This is the lower deck of a small ducted quadcopter. It joins four motors to the posts that carry everything else. Positions are from the midpoint of the motor axes, x to the left, y to the rear, in mm.

- Motors at (±61.5, ±47.2), each pulling up with 4 N
- A 3 mm duct hub, 17 mm across, lies between deck and motor. M2 x 8 screws pass both from below and should enter the motor by 2 mm.
- Screws on a 9 to 12 mm circle, at 45° to the duct's lead notch; the notch faces inward, 24° off the x axis. Shaft hole 4.6.
- M3 posts, 5 across, at (±14, −68.5), (±15, −36.5), (±17.5, 18) and (0, 72.5)
- Boards centred at y −9 (M3 on 30.5 square, M2 on 20 square) and y 42.5 (M2 on 20 square)
- Motor leads run inward from each motor on the deck's upper face
- Air leaves downward through 80 mm openings round the motors
- Live boards stand close above
- 300 a year

The deck has to be stiff, insulating and open under the propellers. I mill it in one piece from 3 mm phenolic laminate, with no joints at the arms. The thickness follows from the motor screws: 8 − 3 − 3 = 2 mm in the motor.

Each arm follows its duct's notch at 24°, so the leads can lie on it. It grows from 9.6 mm at the motor axis to about 15 mm at the deck, 44 mm inward, and beyond the motor seat it covers about 8 % of the duct's opening. Thrust gives 6 x 4 x 44 / (15.1 x 3²) = 8 MPa there. Fillets of 5 mm ease the roots.

Each seat is a 17 mm disc, like the hub on it. Four radial slots, 2.2 mm wide, take both screw circles. The middle is a 42 x 56 mm block that joins all four arms.

Carbon laminate would survive harder knocks, but it conducts. Here about 60 N on one seat breaks an arm.

CAD program (CadQuery, mm):

```python
"""Bottom plate. The lower deck and its four arms, in one piece."""

import math
import cadquery as cq

WHEELBASE = 155
MOTOR_X = 61.5
MOTOR_Y = math.sqrt((WHEELBASE / 2) ** 2 - MOTOR_X**2)
ARM_ANGLE = 24  # from the x axis
MOTOR_PCD_MIN, MOTOR_PCD_MAX, MOTOR_SCREW_ANGLE = 9, 12, 45
SHAFT_HOLE = 4.6
SEAT_D = 17
M2_CLEAR = 2.2
M3_CLEAR = 3.2
BOTTOM_T = 3
NOSE_POST, BAY_POST, WAIST_POST, TAIL_POST = (14, -68.5), (15, -36.5), (17.5, 18), (0, 72.5)
LOBE_R, WAIST_LOBE_R = 4.2, 3.5
NOSE_EDGE = [(0, -71, -8.5), (*NOSE_POST, LOBE_R)]
TAIL_LOBE = (*TAIL_POST, 3.7)
BOTTOM_EDGE = [*NOSE_EDGE, (46, -54, -30), (11, 64.5, 5), TAIL_LOBE]
BELLY_W, BELLY_L = 2 * (WAIST_POST[0] + WAIST_LOBE_R), 56  # the deck between the arms, in one piece with them
ARM_L, ARM_TIP_W, ARM_ROOT_W = 56, 9.6, 16.6
ARM_ROOT_R, ARM_NECK_R = 5, 3
STACK_Y, REAR_STACK_Y = -9, 42.5
STACK_LARGE, STACK_SMALL = 30.5, 20  # board patterns: M3 on 30.5 x 30.5, M2 on 20 x 20


def both_sides(*places):
    """Each place on the left, then its twin on the right."""
    return [(side * x, y) for x, y in places for side in ((1, -1) if x else (1,))]


POSTS = both_sides(NOSE_POST, BAY_POST, WAIST_POST, TAIL_POST)
SEATS = [
    cq.Location((MOTOR_X, -MOTOR_Y, 0), (0, 0, -ARM_ANGLE)),
    cq.Location((-MOTOR_X, -MOTOR_Y, 0), (0, 0, 180 + ARM_ANGLE)),
    cq.Location((-MOTOR_X, MOTOR_Y, 0), (0, 0, 180 - ARM_ANGLE)),
    cq.Location((MOTOR_X, MOTOR_Y, 0), (0, 0, ARM_ANGLE)),
]


def lobed_outline(left):
    """A symmetric outline that runs round the circles (x, y, radius) of its left side and along their tangents."""
    ring = left + [(-x, y, r) for x, y, r in reversed(left) if x]
    tangents = []
    for (x0, y0, r0), (x1, y1, r1) in zip(ring, ring[1:] + ring[:1]):
        heading = math.atan2(y1 - y0, x1 - x0) - math.asin((r1 - r0) / math.hypot(x1 - x0, y1 - y0))
        out_x, out_y = math.sin(heading), -math.cos(heading)
        tangents.append(((x0 + out_x * r0, y0 + out_y * r0), (x1 + out_x * r1, y1 + out_y * r1)))
    outline = cq.Workplane("XY").moveTo(*tangents[0][0])
    for (_, end), (following, _) in zip(tangents, tangents[1:] + tangents[:1]):
        outline = outline.lineTo(*end).tangentArcPoint(following, relative=False)
    return outline.close()


def motor_cutter():
    """The shaft's hole and the four radial slots of a motor seat."""
    return (
        cq.Workplane("XY")
        .circle(SHAFT_HOLE / 2)
        .polarArray((MOTOR_PCD_MIN + MOTOR_PCD_MAX) / 4, MOTOR_SCREW_ANGLE, 360, 4)
        .slot2D((MOTOR_PCD_MAX - MOTOR_PCD_MIN) / 2 + M2_CLEAR, M2_CLEAR)
        .extrude(BOTTOM_T)
    )


def motor_arm():
    """One arm, from its round motor seat along -x."""
    return (
        cq.Workplane("XY")
        .polyline([(0, -ARM_TIP_W / 2), (0, ARM_TIP_W / 2), (-ARM_L, ARM_ROOT_W / 2), (-ARM_L, -ARM_ROOT_W / 2)])
        .close()
        .extrude(BOTTOM_T)
        .union(cq.Workplane("XY").circle(SEAT_D / 2).extrude(BOTTOM_T))
        .edges("|Z")
        .filter(lambda e: -SEAT_D / 2 < e.Center().x < -1)
        .fillet(ARM_NECK_R)
    )


arm, slots = motor_arm().val(), motor_cutter().val()

plate = lobed_outline(BOTTOM_EDGE).extrude(BOTTOM_T)
plate = plate.union(cq.Workplane("XY").rect(BELLY_W, BELLY_L).extrude(BOTTOM_T))
for seat in SEATS:
    plate = plate.union(cq.Workplane(obj=arm.moved(seat)))

# arm roots
plate = (
    plate.edges("|Z")
    .filter(lambda e: abs(e.Center().x) < BELLY_W / 2 + 1 and abs(e.Center().y) < MOTOR_Y)
    .fillet(ARM_ROOT_R)
)
for seat in SEATS:
    plate = plate.cut(cq.Workplane(obj=slots.moved(seat)))

# posts and board stacks
plate = (
    plate.faces(">Z")
    .workplane(origin=(0, 0, 0))
    .pushPoints(POSTS)
    .hole(M3_CLEAR)
    .faces(">Z")
    .workplane(origin=(0, STACK_Y, 0))
    .rarray(STACK_LARGE, STACK_LARGE, 2, 2)
    .hole(M3_CLEAR)
)
for y in (STACK_Y, REAR_STACK_Y):
    plate = (
        plate.faces(">Z")
        .workplane(origin=(0, y, 0))
        .rarray(STACK_SMALL, STACK_SMALL, 2, 2)
        .hole(M2_CLEAR)
    )

result = plate
```
